We need the fixed front of a machine cabinet, 100 a year, which also frames a removable service panel. It fits between two side sheets 797 mm apart and is 606 mm high, and lies on two 40 mm wide uprights that stand against those side sheets. Measured from its bottom edge and centreline, the panel is 705.6 x 460.6 mm, is centred 276.5 mm up, and must sit flush in it with an even gap after painting. The sloping underside of a keyboard shelf meets this front 499 mm up and hides all above. A stop button's cable has to enter the cabinet in that hidden part, 315 mm left of centre and 546 mm up, through a grommet for a 10 mm hole. Hands touch the opening's edges during service.

The uprights already stiffen this face, so it can be a flat sheet without folds: 1.52 mm DC01, laser-cut in one piece and welded to them.

The opening is 708 x 463 mm with 2 mm corner radii, which leaves 1.2 mm round the panel. Two painted edges take about 0.16 mm of that. The side rims come out 44.5 mm wide, so they cover the 40 mm uprights and stand 4.5 mm past them. The opening's upper edge lies at 508 mm, 9 mm above the shelf's underside, so the panel's top edge can tuck behind the shelf and needs no screws there.

The 10 mm cable hole sits 38 mm above the opening. The opening's edges are broken by 0.3 mm before powder coating, for the hands and because paint thins on a sharp edge.

CAD program (build123d, mm):

```python
"""Front skin."""

from build123d import *

UP = (0, 0, 1)
RIGHT = (1, 0, 0)
BACK = (0, 1, 0)
CUT = Mode.SUBTRACT
SKIN = 1.52
WIDTH = 800
HALF = WIDTH / 2
INNER = HALF - SKIN
CABINET_Z = 114
DECK_Z = 720
CABINET_H = DECK_Z - CABINET_Z
PANEL_W = 708
FRONT_PANEL_Z = (159, 622)
STOP_LEAD = (-315, 660)
STOP_LEAD_HOLE = 10


def facing(point, z_dir, x_dir=None):
    return Location(Plane(origin=point, z_dir=z_dir, x_dir=x_dir or (BACK if z_dir[0] else RIGHT)))


ON_BASE = (Align.CENTER, Align.CENTER, Align.MIN)


def boss(d, length, at=(0, 0, 0), along=UP, mode=Mode.ADD):
    with Locations(facing(at, along)):
        Cylinder(d / 2, length, align=ON_BASE, mode=mode)


def bore(d, depth, at=(0, 0, 0), along=UP):
    boss(d, depth, at, along, CUT)


def panel_way(heights, mode=Mode.ADD):
    with Locations((0, sum(heights) / 2)):
        RectangleRounded(PANEL_W, heights[1] - heights[0], 2, mode=mode)


def end_skin(heights):
    with BuildSketch(Plane.XZ) as face:
        Rectangle(2 * INNER, CABINET_H, align=(Align.CENTER, Align.MIN))
        panel_way([z - CABINET_Z for z in heights], CUT)
    extrude(face.sketch, -SKIN)


with BuildPart() as skin:
    end_skin(FRONT_PANEL_Z)
    bore(STOP_LEAD_HOLE, SKIN, (STOP_LEAD[0], 0, STOP_LEAD[1] - CABINET_Z), BACK)

result = skin.part
```
